To lock a drawer, a thumb pushes a button upward, and the button carries a bolt behind the lock plate with it. Depths are from the plate's back face, in mm.
- Lock plate: 1.21 thick, with an upright slot 5.5 wide and 15.1 long. The slot's ends stop the button after 10 of travel.
- Ornamental disc: 1.21 thick, with a 5.1 hole. It moves with the button and runs 0.5 clear of the plate.
- Bolt: front face 5.29 behind the plate's back face, 3.42 thick, with a 4.1 hole.
- The button may stand at most 17 off the plate's front.
- Load: 100 N from a thumb, up or down, also against a bolt that is held fast.
- Play at the bolt must not develop.
- 150 a year.

All the neighbours have round holes or a slot, so the button is one turned piece in S355 steel, blackened.

The knob is 10 across with a domed end, on a 14 mm collar that gives the disc a seat for brazing. Together they are 7.5 high, so the button stands 9.2 off the plate. The shank is 5 in diameter, which gives 10 mm of travel in the slot with 0.1 to spare. It is 8.21 long: disc, gap, plate and the space to the bolt.

There it steps down to a 4 mm tenon through the bolt. The shoulder bears on the bolt's face, and the tail is peened to 5.6 across, so the joint stays tight.

That step is the weakest place. A thumb's 100 N at the middle of the knob acts 12.7 mm away: 1,270 N mm over 6.3 mm³ is about 200 MPa, against a yield of 355.

CAD program (CadQuery, mm):

```python
"""Button. z = 0 is the collar's underside, 2.92 in front of the plate's back face; the knob points to +Z, the bolt lies toward -Z."""

import cadquery as cq

SHEET = 1.21
KNOB = 10
KNOB_HIGH = 6
COLLAR = 14
COLLAR_HIGH = 1.5
FLOWER_GAP = 0.5
SHANK = 5
TENON = 4
PEENED = (5.6, 0.9)
BOLT_THICK = 3.42
BOLT_Y = 7
SHANK_LENGTH = 2 * SHEET + FLOWER_GAP + BOLT_Y - BOLT_THICK / 2


def tail(d, grip, head, peened):
    """A rivet's tail as (diameter, length) steps: peened over, or the plain stub of the same volume."""
    return [(d, grip), head] if peened else [(d, grip + head[1] * (head[0] / d)**2)]


def stepped(body, steps):
    """Adds round steps, from z = 0 downward, to the body."""
    z = 0
    for d, length in steps:
        z -= length
        body = body.union(cq.Workplane("XY", origin=(0, 0, z)).circle(d / 2).extrude(length))
    return body


def button_steps(peened):
    return [(SHANK, SHANK_LENGTH), *tail(TENON, BOLT_THICK, PEENED, peened)]


peened = True

knob_straight = COLLAR_HIGH + KNOB_HIGH - KNOB / 2

button = (
    cq.Workplane("XY")
    .circle(COLLAR / 2)
    .extrude(COLLAR_HIGH)
    .union(cq.Workplane("XY").circle(KNOB / 2).extrude(knob_straight))
    .union(cq.Workplane("XY", origin=(0, 0, knob_straight)).sphere(KNOB / 2, angle1=0))
)

result = stepped(button, button_steps(peened))
```
